A two-wheeled indoor robot steers by the difference between its wheels and counts their turns to know where it is. Design its tyre.

- It fits an aluminium hub with a rim 58 mm across and 30 mm wide. A groove 12 mm wide and 1 mm deep runs round the rim's middle.
- The axle runs 50 mm above the floor.
- A chassis lip stands 3 mm inside the tyre's inner face, so the tyre may be no wider than the rim.
- Each wheel carries 28 N and pushes with up to 20 N.
- A sideways knock of 60 N at the foot must not shift it on the hub.
- The wheel turns on the spot often, on carpet and hard floor.
- 200 are needed a year.

Pushing 20 N under a load of 28 N needs a friction of 0.7, so the tread is natural rubber. A solid section can't go flat, and it is simple to compression-mould directly onto the primed hub. The mould parts in the tyre's middle plane.

The section runs from the 58 mm rim to 100 mm outside, 21 mm of rubber, and fills the 30 mm width. A rib, 12 mm wide and 1 mm high, fills the hub's groove and backs up the bond against sideways creep. The bond itself is lightly loaded. The knock's 60 N over about 5,500 mm² is 0.01 MPa. It strikes 50 mm from the axle, so it also tilts the tyre with 3,000 N mm, which adds up to 3,000 / (π × 29² × 30) = 0.04 MPa of shear. Together that is 0.05 MPa, and rubber moulded onto primed metal holds well over 1 MPa.

Both outer edges are rounded to 10 mm, which leaves a flat tread only 10 mm wide. The point of contact can then wander 5 mm either way instead of 15, so the track that the robot reckons with stays better defined, and the tyre scrubs less as it turns.

The part in CadQuery (millimetres):

```python
"""Tyre. z runs along the axle, and z = 0 is the middle of the tread. AXLE_Z is the axle's height above the floor, and so the tyre's radius."""

import cadquery as cq

AXLE_Z = 50
TYRE_W, TYRE_EDGE = 30, 10
HUB_D = 58
KEY_W, KEY_DEPTH = 12, 1  # groove that keeps the bonded tyre from creeping sideways

key = (
    cq.Workplane("XY", origin=(0, 0, -KEY_W / 2))
    .circle(HUB_D / 2 + KEY_DEPTH)
    .circle(HUB_D / 2 - KEY_DEPTH)
    .extrude(KEY_W)
)

tyre = (
    cq.Workplane("XY")
    .cylinder(TYRE_W, AXLE_Z)
    .faces("|Z")
    .edges()
    .fillet(TYRE_EDGE)
    .faces(">Z")
    .workplane()
    .hole(HUB_D)
    .union(key)
)

result = tyre
```
